The cables of a welding robot plug in behind the arm's foot. This enclosure closes the end of the foot's cable trunk and carries two connector plates. The datum is the trunk's end face, its centre line and the surface under the foot.

- Trunk: end face 150 mm high, and 252 mm wide at half its height. Opening 190 mm wide, from 25 to 125 mm up. M6 threads at ±110 mm across, 28 and 128 mm up.
- An earth lug with a 12 mm ring sits on the trunk's face at -110 across, 75 up, and must stay clear.
- Two plates, 145 x 204 x 3 mm, lie side by side at 147 mm pitch, facing rearward. Each has six M4 screws, at ±65.5 mm across and at 0 and ±94 mm along, reaching 7 mm in.
- Connectors pass into the enclosure behind the plates, with cables up to 15 mm thick.
- Nothing may reach below the datum surface.
- It must keep out dust and spatter, and stand the pull of plugs and cables.
- Quantity: 30 a year.

I want a closed, stiff shell with thick rims for threads, and 30 a year justify a pattern but no die. So it is sand-cast in A356, T6, on one core. The core is held through the plate openings and the way to the trunk.

The box is 300 mm wide and 211 high. Its rear face slopes, so it is 97 mm deep at the bottom and 75 at the top. Walls are 8 mm, drafted 1.2 degrees toward the rear. Only the front joint and the sloping face are milled.

The sloping rim is 12 mm thick, so the twelve M4 holes, 10 mm deep, stay blind and let no dust in. Behind each plate is an opening of 116 x 176 mm. It passes the connectors, and a hand can drive the four M6 screws through it into the trunk before the plates go on. The front wall has a 190 x 90 mm cable way, with a notch at its side for the earth lug. This notch ends 120 mm from the centre line, and the trunk's face at 126 there: that clears the lug's ring by 4 mm and leaves 6 mm of face to seal on. A notch out to 132 mm would leave a gap of 6 x 23 mm, which lets in dust and spatter.

The part in CadQuery (millimetres):

```python
"""Connector box. Closes the base's cable trunk, which ends at x = 0. It and its two plates are bedded in liquid gasket, and its screws are driven before the plates go on."""

import math
import cadquery as cq

PITCH = {3: 0.5, 4: 0.7, 5: 0.8, 6: 1, 8: 1.25, 10: 1.5, 12: 1.75, 20: 2.5, 24: 3}  # ISO metric coarse
CLEAR = {3: 3.4, 4: 4.5, 5: 5.5, 6: 6.6, 8: 9, 10: 11, 12: 13.5, 20: 22}  # ISO 273 medium
STOCK = 3  # on the machined faces of castings
TRUNK_H = 150
TRUNK_WAY = (190, 100)
BOX_L, BOX_W, BOX_H, BOX_LEAN, BOX_WALL, BOX_R = 97, 300, 212, 22, 8, 9
BOX_OPENING, BOX_OPENING_Y, BOX_RIM_T = (116, 176), 74, 12  # two, behind the connector plates
PANEL_Y = 73.5
PANEL_SCREWS = [(y, z) for y in (-65.5, 65.5) for z in (-94, 0, 94)]
BOX_SCREWS = [(y, z) for y in (-110, 110) for z in (28, 128)]
BASE_EARTH = (-110, 75)

BOX_FACE = cq.Plane(origin=(-BOX_L, 0, 0), xDir=(0, 1, 0), normal=(-BOX_H, 0, BOX_LEAN))  # the sloping rear face; its y runs down


def behind_face(offset, depth):
    """All that lies behind the sloping face, from an offset outward."""
    return cq.Workplane(BOX_FACE).workplane(offset=offset).rect(900, 900).extrude(depth)


def box_skin(wall, stock=0):
    """Drafted toward the rear; with a wall, the room inside."""
    front, back = (-wall if wall else stock), -BOX_L - 2 * STOCK
    less = (front - back) * math.tan(math.radians(1.2))
    big = cq.Sketch().rect(BOX_W - 2 * wall, BOX_H - 1 - 2 * wall).vertices().fillet(BOX_R)
    small = (
        cq.Sketch()
        .rect(BOX_W - 2 * (wall + less), BOX_H - 1 - 2 * (wall + less))
        .vertices()
        .fillet(BOX_R - less)
    )
    skin = (
        cq.Workplane("YZ", origin=(front, 0, BOX_H / 2 + 0.5))
        .placeSketch(big, small.moved(cq.Location(cq.Vector(0, 0, back - front))))
        .loft(ruled=True)
        .cut(behind_face(-BOX_RIM_T if wall else stock, 200))
    )
    if wall:
        skin = skin.faces("<X or >X").edges().fillet(3)
    return skin


def core_connector_box():
    openings = (
        cq.Workplane("YZ", origin=(-BOX_L / 2, 0, BOX_H / 2))
        .pushPoints([(-BOX_OPENING_Y, 0), (BOX_OPENING_Y, 0)])
        .rect(*BOX_OPENING)
        .extrude(-BOX_L)
        .edges("|X")
        .fillet(10)
    )
    # way to the trunk and its earth lug
    trunk_way = (
        cq.Workplane("YZ", origin=(-2 * BOX_WALL, 0, 0))
        .center(0, TRUNK_H / 2)
        .rect(TRUNK_WAY[0], TRUNK_WAY[1] - 10)
        .extrude(2 * BOX_WALL + 40)
        .edges("|X")
        .fillet(8)
    )
    earth_way = (
        cq.Workplane("YZ", origin=(-2 * BOX_WALL, 0, 0))
        .center(BASE_EARTH[0] + 6, BASE_EARTH[1])  # ends at 120, so that the trunk's face seals round it
        .rect(32, 24)
        .extrude(2 * BOX_WALL + 40)
        .edges("|X")
        .fillet(8)
    )
    return box_skin(BOX_WALL).union(openings).union(trunk_way.union(earth_way))


box = box_skin(0, STOCK).cut(core_connector_box())

# machined front and rear faces
box = box.cut(cq.Workplane("YZ", origin=(0, 0, BOX_H / 2)).rect(2 * BOX_W, BOX_H + 20).extrude(10))
box = box.cut(behind_face(0, 10))

screw_holes = (
    cq.Workplane("YZ", origin=(-BOX_WALL, 0, 0))
    .pushPoints(BOX_SCREWS)
    .circle(CLEAR[6] / 2)
    .extrude(BOX_WALL)
)
box = box.cut(screw_holes)

# blind tapped holes for the M4 plate screws, which go in by 7
panel_taps = (
    cq.Workplane(BOX_FACE)
    .pushPoints([(side * PANEL_Y + y, z - BOX_H / 2) for side in (1, -1) for y, z in PANEL_SCREWS])
    .circle(4 / 2)
    .extrude(-(7 + math.ceil(3.5 * PITCH[4])))
)
box = box.cut(panel_taps)

result = box
```
